This part links the left hinge to the screen and the lid's plastic cover; 30,000 a year. Distances are outward from the console's centre (x), forward (y) and up (z) from the hinge axis.

The LCD's side is at x=191.1, with M2 holes at y=41.6 and 279.6, z=-1.6. The cover's M2.5 threads end at z=0, at x=201.5, y=12.6, 30.6, 290.6 and 308.6. The lid is hollow from z=-6.4 to 6.2 and out to x=213.8. A fixed 6.2 mm shaft runs along the axis. A friction band 11 mm wide grips it at x=192.3; the band's flat leaf has its underside at z=3.05 and a screw at y=14. The shaft's half-moon head, beyond x=205.8, must stop the lid at 110 degrees. Up to 2.5 N m passes through, from 0 to 40 °C.

One zinc die casting replaces a bracket, a bearing and a stop. A side wall 2.7 mm thick runs along the LCD, 12 mm high near the hinge and 7 mm at the front, where little moment is left. Beside the band's leaf it is only 9 mm high, and the tapped hole for the band's screw takes 2.5 mm of its thickness. So the plate beside it must carry the moment there: 4.5 mm thick and 19.4 mm wide without its screw holes, it sees 2.5 N m / 65 mm³ = 38 MPa, which is little for die-cast zinc.

The eye, 7.2 mm long with a 6.4 mm bore, runs on the shaft. The friction is left to the band, which is screwed to a flat seat with a tapped hole. A ledge in front of the axis reaches out to the shaft's head and meets it at 110 degrees.

The plastic cover grows more than zinc: about 0.2 mm over 260 mm for 20 K. So the two rear holes are round and place the cover, and the two front ones are slots, 2.8 x 4.4 mm.

The model, in FreeCAD:

```python
"""Left rail, as seen from the console's rear.

x = 0 is the console's centre, y = 0 its rear wall and z = 0 its underside; the hinge axis lies at y = 9.4, z = 33.9.
"""

import math

import FreeCAD as App
import Part
from FreeCAD import Vector

SIDES = (1, -1)
HEIGHT = 42.3
DRAFT = 1
AXIS_Y = 9.4
LID_R = 8.4
AXIS_Z = HEIGHT - LID_R
BAND_X = 192.3
BAND_BORE = 6.1
BAND_W = 11
LEAF_HOLE = 14
EYE_X = (198.1, 205.3)
EYE_R = 6
EYE_BORE = 6.4
HEAD_HUB = 2.3
HEAD_CORNER = 1.6
SCREEN_Y = 170
LCD = (382.2, 244.5, 6.5)
LCD_SCREW_Y = 119
LCD_SCREW_Z = 32.3
LCD_EDGE = SCREEN_Y - LCD[1] / 2
LID_SCREW_X, RAIL_SCREW_Y, PAD_Y = 201.5, 130, 148  # y from the screen's middle
PADS = (SCREEN_Y - PAD_Y, SCREEN_Y + PAD_Y)
LID_BOSSES = [SCREEN_Y + s * y for y in (PAD_Y, RAIL_SCREW_Y) for s in SIDES]
RAIL_T, RAIL_H, RAIL_TIP, RAIL_Y, RAIL_OUT = 2.7, 6, 3.5, (33, 323), 211.5  # heights each way from the axis
RAIL_HOLE, RAIL_SLOT = 2.8, 4.4  # the two rear holes place the cover, the two front ones are slots
RAIL_SEATS, LEAF_Z = (AXIS_Z - 4.5, AXIS_Z - 2.5), AXIS_Z + BAND_BORE / 2  # under the rail's rear and front plate

X_DIR, Z_DIR = Vector(1, 0, 0), Vector(0, 0, 1)


def drafted_box(x0, x1, y0, y1, height, draft):
    """A box that hangs down from the hinge axis and narrows by the draft."""
    d = height * math.tan(math.radians(draft))
    box = Part.makeWedge(x0, 0, y0, y0 + d, x0 + d, x1, height, y1, y1 - d, x1 - d)
    box.rotate(Vector(0, 0, 0), X_DIR, -90)
    box.translate(Vector(0, 0, AXIS_Z))
    return box


def drafted_both_ways(x0, x1, y0, y1, height, draft):
    """A box that narrows by the draft both down and up from the hinge axis."""
    lower = drafted_box(x0, x1, y0, y1, height, draft)
    upper = drafted_box(x0, x1, y0, y1, height, draft)
    upper.rotate(Vector(0, (y0 + y1) / 2, AXIS_Z), X_DIR, 180)
    return lower.fuse(upper)


def round_corner(shape, x, y, radius, start, height, draft):
    """Rounds a drafted corner about x, y; the quarter turn begins at the start angle."""
    foot = Vector(x, y, AXIS_Z - height)
    block = Part.makeBox(radius + 1, radius + 1, height, foot)
    cone = Part.makeCone(radius - height * math.tan(math.radians(draft)), radius, height, foot, Z_DIR, 90)
    block.rotate(foot, Z_DIR, start)
    cone.rotate(foot, Z_DIR, start)
    return shape.cut(block).fuse(cone)


def make_slot(x, y, z, length, width, height):
    """An upright slot, long in y."""
    r, c = width / 2, (length - width) / 2
    a, b = Vector(x + r, y - c, z), Vector(x + r, y + c, z)
    e, f = Vector(x - r, y + c, z), Vector(x - r, y - c, z)
    wire = Part.Wire([
        Part.LineSegment(a, b).toShape(),
        Part.Arc(b, Vector(x, y + c + r, z), e).toShape(),
        Part.LineSegment(e, f).toShape(),
        Part.Arc(f, Vector(x, y - c - r, z), a).toShape(),
    ])
    return Part.Face(wire).extrude(Vector(0, 0, height))


def rail_body():
    """The rail at +x as it is cast, parted at the hinge axis."""
    inner, band, (rear, front) = LCD[0] / 2, BAND_X - BAND_W / 2, RAIL_Y
    ledge, clear, plate_end = AXIS_Y + HEAD_HUB + HEAD_CORNER, AXIS_Y + EYE_R + 0.3, LCD_EDGE - 1
    eye_w, eye_end = EYE_X[1] - EYE_X[0], PADS[0] - 4.2

    outline = [(clear, -RAIL_H), (100, -RAIL_H), (front, -RAIL_TIP), (front, RAIL_TIP),
               (100, RAIL_H), (rear + 3, RAIL_H), (rear, BAND_BORE / 2), (clear, BAND_BORE / 2)]
    points = [Vector(inner, y, AXIS_Z + z) for y, z in outline]
    side = Part.Face(Part.makePolygon(points + points[:1])).extrude(Vector(RAIL_T, 0, 0))
    side = side.common(drafted_both_ways(inner, inner + RAIL_T, clear, front, RAIL_H, 0.6))

    eye_centre = Vector(EYE_X[0], AXIS_Y, AXIS_Z)
    eye = Part.makeCylinder(EYE_R, eye_w, eye_centre, X_DIR)
    eye.rotate(eye_centre, X_DIR, -90)  # the seam goes inside the block
    eye = eye.fuse(
        Part.makeBox(eye_w, eye_end - AXIS_Y, AXIS_Z + EYE_R - 1 - RAIL_SEATS[0],
                     Vector(EYE_X[0], AXIS_Y, RAIL_SEATS[0]))
    )
    eye = eye.common(drafted_both_ways(EYE_X[0], EYE_X[1], 0, eye_end, EYE_R + 1, DRAFT))

    plate_h = AXIS_Z - RAIL_SEATS[0]
    plate = drafted_box(band, RAIL_OUT, ledge, plate_end, plate_h, DRAFT)
    plate = round_corner(plate, RAIL_OUT - 6, plate_end - 6, 6, 0, plate_h, DRAFT)
    plate = round_corner(plate, band + 1, plate_end - 1, 1, 90, plate_h, DRAFT)
    notch = drafted_box(band - 1, EYE_X[0], ledge - 1, clear, plate_h, -DRAFT)
    notch = round_corner(notch, EYE_X[0], clear, 0, 0, plate_h, -DRAFT)
    plate = plate.cut(notch)

    frame = Part.makeBox(RAIL_OUT - BAND_X, PADS[0] + 7.5 - clear - 0.5, LEAF_Z - AXIS_Z,
                         Vector(BAND_X - 3, clear + 0.5, AXIS_Z))
    uprights = [e for e in frame.Edges if e.BoundBox.ZLength > 1]
    frame = frame.makeFillet(1, uprights)
    frame = frame.cut(Part.makeCylinder(8 / 2, LEAF_Z - AXIS_Z, Vector(LID_SCREW_X, PADS[0], AXIS_Z)))

    x1, y0 = LID_SCREW_X + 4.5, SCREEN_Y + RAIL_SCREW_Y - 4.5
    front_h = AXIS_Z - RAIL_SEATS[1]
    front_plate = drafted_box(inner + 1, x1, y0, front, front_h, DRAFT)  # starts within the side
    front_plate = round_corner(front_plate, x1 - 1, front - 1, 1, 0, front_h, DRAFT)
    front_plate = round_corner(front_plate, x1 - 1, y0 + 1, 1, 270, front_h, DRAFT)

    holes = [
        Part.makeCylinder(RAIL_HOLE / 2, RAIL_H, Vector(LID_SCREW_X, y, AXIS_Z - RAIL_H))
        for y in LID_BOSSES if y < SCREEN_Y
    ]
    slots = [
        make_slot(LID_SCREW_X, y, AXIS_Z - RAIL_H, RAIL_SLOT, RAIL_HOLE, RAIL_H)
        for y in LID_BOSSES if y > SCREEN_Y
    ]
    body = side.fuse(eye).fuse(plate).fuse(frame).fuse(front_plate).removeSplitter()
    return body.cut(holes + slots)


def make_right_rail():
    """Carries LCD, cover and friction band. Its eye runs on the shaft, and its ledge meets the shaft's head"""
    bore = Part.makeCylinder(EYE_BORE / 2, EYE_X[1] - EYE_X[0] + 2,
                             Vector(EYE_X[0] - 1, AXIS_Y, AXIS_Z), X_DIR)
    leaf_hole = Part.makeCylinder(2.5 / 2, LEAF_Z - AXIS_Z + RAIL_H,
                                  Vector(BAND_X, AXIS_Y + LEAF_HOLE, AXIS_Z - RAIL_H))
    lcd_screws = [
        Part.makeCylinder(2.2 / 2, RAIL_T, Vector(LCD[0] / 2, SCREEN_Y + s * LCD_SCREW_Y, LCD_SCREW_Z), X_DIR)
        for s in SIDES
    ]
    return rail_body().cut([bore, leaf_hole] + lcd_screws).removeSplitter()


result = make_right_rail().mirror(Vector(0, 0, 0), X_DIR)
Part.show(result)
```
